Five spring-loaded plungers in a toy dart launcher are each held by a latch on their tail. This part rides on a gearmotor and must free them one at a time, two a second, and signal every shot. Distances count from the motor's front face, along its axis. The shaft is 3 mm with a flat 1 mm from the centre, and 10 mm long. The tails stand at 72° steps, 2.2 mm wide, with inner faces 9.3 mm from the axis. Pushing one outward by 0.9 mm at 7.5 mm depth frees it, which takes about 2 N. A cocked tail reaches up to 1 mm depth; a fired one ends at 10.5 mm. A switch blade lies with its near face 4.64 mm from the axis, midway between two tails, from 1.9 to 5.1 mm depth, and closes when pushed by 0.8 mm. A fixed plate faces the motor at 13 mm depth. The motor is rated at 0.08 N·m, and 60,000 are made a year.

One lobe frees the latches and five corners count them, all in a single acetal moulding that wears little at such light loads.

The lobe reaches 10.7 mm, so it moves a tail by 1.4 mm where 0.9 is enough. Its last rise is at about 28°, which asks 2 N × tan(28° + 11°) × 10 mm = 0.016 N·m, a fifth of the rating. It is 2.5 mm thick at 7.5 mm depth. Fired tails end 1.75 mm beyond it, so it passes empty barrels without touching.

Toward the motor stands a pentagon of 5.7 mm corner radius. A corner pushes the blade as the lobe passes each tail, and the flats clear it between shots. Draft leaves the corner 5.66 mm from the axis at 5.1 mm depth, and less nearer the motor, so it pushes the blade by 1.0 mm, 0.2 mm more than the switch needs. A radius of 5.5 mm would push it by 0.82 mm at most. That is only 0.02 mm to spare, which the moulding's tolerance or play in the gearmotor's shaft can take away, and then shots go uncounted. The flats clear the blade by 0.06 mm; should play close that gap, a light touch there is still far short of the 0.8 mm that closes the switch.

The flatted bore is 0.08 mm tight on the shaft. Should it ever creep, a 6 mm boss on the far side stops 0.3 mm above the plate, and the cam can't leave its place.

The part in build123d (millimetres):

```python
"""Firing cam. Its lobe trips the latches; the pentagon presses the leaf switch once a shot.

Z = 0 is the middle of the lobe, 7.5 mm from the motor's front face, and Z points back toward the motor.
"""

import math
from build123d import *

draft = 0.8  # degrees, on posts and cores
shaft_d = 3.0
press = 0.08
n20_flat = 1.0
barrel_circle = 10.0
barrels = 5
barrel_back = 75.0
plate_t = 2.0
cam_t = 67.5
cam_r = 6.5
lobe_r = 10.7
switch_lobe_r = 5.7  # draft takes 0.04 of it at the blade


def tan(degrees):
    return math.tan(math.radians(degrees))


def polar(r, degrees, centre=(0, 0)):
    return centre[0] + r * math.cos(math.radians(degrees)), centre[1] + r * math.sin(math.radians(degrees))


def corners(points):
    return zip([points[-1], *points[:-1]], points, [*points[1:], points[0]])


def anticlockwise(points):
    return list(points) if sum(b[0] * c[1] - b[1] * c[0] for _, b, c in corners(points)) > 0 else list(points)[::-1]


def inset(points, by):
    """The outline moved inward by that much; outward if negative."""
    moved = []
    for a, b, c in corners(anticlockwise(points)):
        n, m = (Vector(p[1] - q[1], q[0] - p[0]).normalized() for p, q in ((a, b), (b, c)))
        moved.append(tuple(Vector(b) + (n + m) * (by / (1 + n.dot(m))))[:2])
    return moved


def outline(points, radius=0.0, z=0.0):
    """A face at height z, its corners rounded as far as its sides allow."""
    stops = []
    for a, b, c in corners([Vector(*p, z) for p in anticlockwise(points)]):
        u, v = (a - b).normalized(), (c - b).normalized()
        half = math.radians(u.get_angle(v)) / 2
        cut = min(radius / math.tan(half), 0.45 * (a - b).length, 0.45 * (c - b).length)
        r = cut * math.tan(half)
        stops.append((b + u * cut, b + (u + v).normalized() * (r / math.sin(half) - r), b + v * cut) if cut > 0.15 else (b,))
    edges = []
    for here, after in zip(stops, stops[1:] + stops[:1]):
        edges += [Edge.make_three_point_arc(*here)] if len(here) == 3 else []
        edges.append(Edge.make_line(here[-1], after[0]))
    return Face(Wire(edges))


def block(points, z0, z1, radius=0.0, angle=draft):
    """A prism with draft: it has the outline at z0 and narrows toward z1, or widens if the angle is negative."""
    by = abs(z1 - z0) * tan(angle)
    if radius:
        big, za, zb = (points, z0, z1) if by > 0 else (inset(points, by), z1, z0)
        face = outline(big, radius, za)
        return Solid.extrude_taper(face if zb > za else -face, (0, 0, zb - za), abs(angle))
    low, high = ([Vector(*p, z) for p in ring] for ring, z in ((anticlockwise(points), z0), (inset(points, by), z1)))
    sides = [(low[k - 1], low[k], high[k], high[k - 1]) for k in range(len(low))]
    return Solid(Shell([Face(Wire.make_polygon(ring)) for ring in (low, high, *sides)])).fix()


def cone(at, d0, d1, z0, z1):
    return Solid.make_cone(d0 / 2, d1 / 2, abs(z1 - z0), Plane((*at[:2], z0), x_dir=(0.8, 0.6, 0), z_dir=(0, 0, z1 - z0)))


def post(at, d, z0, z1, angle=draft):
    """A post or core pin, d across at z0, that grows toward its root at z1."""
    return cone(at, d, d + 2 * abs(z1 - z0) * tan(angle), z0, z1)


def flatted(grow):
    """The flatted shaft of an N20 gearmotor, across its axis."""
    r, flat = shaft_d / 2 + grow, n20_flat + grow
    y = math.sqrt(r * r - flat * flat)
    return Face(Wire([Edge.make_three_point_arc((flat, y), (-r, 0), (flat, -y)), Edge.make_line((flat, -y), (flat, y))]))


with BuildPart() as cam:
    with BuildSketch():
        Circle(cam_r)
        with BuildLine():
            Polyline(polar(cam_r - 0.5, -75), polar(barrel_circle - 0.8, -20), polar(lobe_r, -4), polar(lobe_r, 4),
                     polar(barrel_circle - 0.8, 20), polar(cam_r - 0.5, 75), close=True)
        make_face()
    extrude(amount=1.25, both=True)
    add([block([polar(switch_lobe_r, 360 * (k + 0.5) / barrels) for k in range(barrels)], 0, 5.4),
         post((0, 0), 6, cam_t - barrel_back + plate_t + 0.3, 0)])
    add(Pos(0, 0, -6) * Solid.extrude(flatted(-press / 2), (0, 0, 12)), mode=Mode.SUBTRACT)

result = cam.part
```
